The chuck base is the flat seat that a wafer chuck is screwed up against. It must be flat to 0.02 mm in use. Datum: chuck axis and seat face, seat looking down.

- **Chuck:** M6 screws from above on a 180 mm circle at 45°, heads 10 mm; port up to 30 mm, sealed by the chuck. Its stop pins need a 200 mm round rim on the left.
- **Two guides below:** M4 screws from above, 94 mm in front and behind, at ±20 sideways.
- **Hose flange above:** 60 mm, M4 on a 50 mm circle at 45°, seal 36 mm inside.
- **Sensor strip above:** M4 at ±7.5, 93 mm behind.
- **Carrier, 1 mm above:** six M4 screws pull on a 160 mm circle from the left, six jacks push midway, 375 N each.

The chuck pushes or hangs with 100 N. Forty a year, for a clean room.

Flatness governs here, both as made and after the levelling screws are tight. The blank is stretched 6061 plate, 12.7 mm thick, and loses 1.6 mm on each side, so that it stays flat at 9.5 mm. The seat is skimmed last, in lightly closed jaws, and lapped. It is then anodised black.

The full 9.5 mm is thread for the M4 pull screws, over two diameters in aluminium. Pulls and pushes alternate 41 mm apart and do bend the plate a little. The estimate leaves no margin within 0.02 mm, so it has to be measured on the first one.

The chuck screws sit in 11 mm spots, 2 mm deep. The 30 mm port leaves a 3 mm land inside the hose flange's seal. Four 20 mm holes on a 100 mm circle save about 32 g. There is a flat 85 mm to the right of the axis, and a set of idle 6.6 mm holes on a 160 mm circle.

CAD program (FreeCAD, mm):

```python
"""Chuck base. The origin lies on the chuck's axis in the upper face, and the seat is at z = -9.5; x runs right, y to the rear."""

import math

import FreeCAD as App
import Part
from FreeCAD import Vector

CLEAR = {3: 3.4, 4: 4.5, 5: 5.5, 6: 6.6}
SINK_D = 11
BASE_D = 200
BASE_T = 9.5
BASE_FLAT = 85
SEAT_PORT_D, LIGHT_D, LIGHT_CIRCLE = 30, 20, 100  # the chuck brings its own seal for the port
CHUCK_CIRCLE, SPOT_DEPTH = 180, 2  # M6 screws of the exchangeable chucks
IDLE_CIRCLE = 160  # unused holes, which the carrier covers
LEVEL_CIRCLE = 160  # six screws at 0.3 N m, locked by adhesive, pull the base against six jacks, which nuts lock
BASE_SPARES = [(-90, -20), (-90, 20)]  # M4
GUIDE_AT = 94
GUIDE_HOLES = [(-20, 0), (20, 0)]
MAST_AT = 93
MAST_HOLES = [(-7.5, 0), (7.5, 0)]
BOLT_CIRCLE = 50


def ring(d, count, start=0):
    angles = [math.radians(start + i * 360 / count) for i in range(count)]
    return [(d / 2 * math.cos(a), d / 2 * math.sin(a)) for a in angles]


def hole(d, x, y, depth=BASE_T):
    return Part.makeCylinder(d / 2, depth, Vector(x, y, -depth))


BOLTS = ring(BOLT_CIRCLE, 4, 45)
PULLS = ring(LEVEL_CIRCLE, 6)
LIGHTS = ring(LIGHT_CIRCLE, 4)
CHUCK_HOLES, IDLE_HOLES = ring(CHUCK_CIRCLE, 4, 45), ring(IDLE_CIRCLE, 4, 45)
BASE_GUIDE_HOLES = [(x, side * GUIDE_AT) for side in (1, -1) for x, _ in GUIDE_HOLES]
BASE_TAPS = PULLS + BOLTS + BASE_SPARES + [(x, side * MAST_AT) for side in (1, -1) for x, _ in MAST_HOLES]

base = Part.makeCylinder(BASE_D / 2, BASE_T, Vector(0, 0, -BASE_T))
base = base.cut(Part.makeBox(BASE_D, BASE_D, BASE_T, Vector(BASE_FLAT, -BASE_D / 2, -BASE_T)))

holes = [hole(SEAT_PORT_D, 0, 0)]
for d, places in (LIGHT_D, LIGHTS), (CLEAR[6], IDLE_HOLES), (CLEAR[4], BASE_GUIDE_HOLES), (4, BASE_TAPS):
    holes += [hole(d, x, y) for x, y in places]
for x, y in CHUCK_HOLES:
    holes += [hole(CLEAR[6], x, y), hole(SINK_D, x, y, SPOT_DEPTH)]

result = base.cut(holes)
Part.show(result)
```
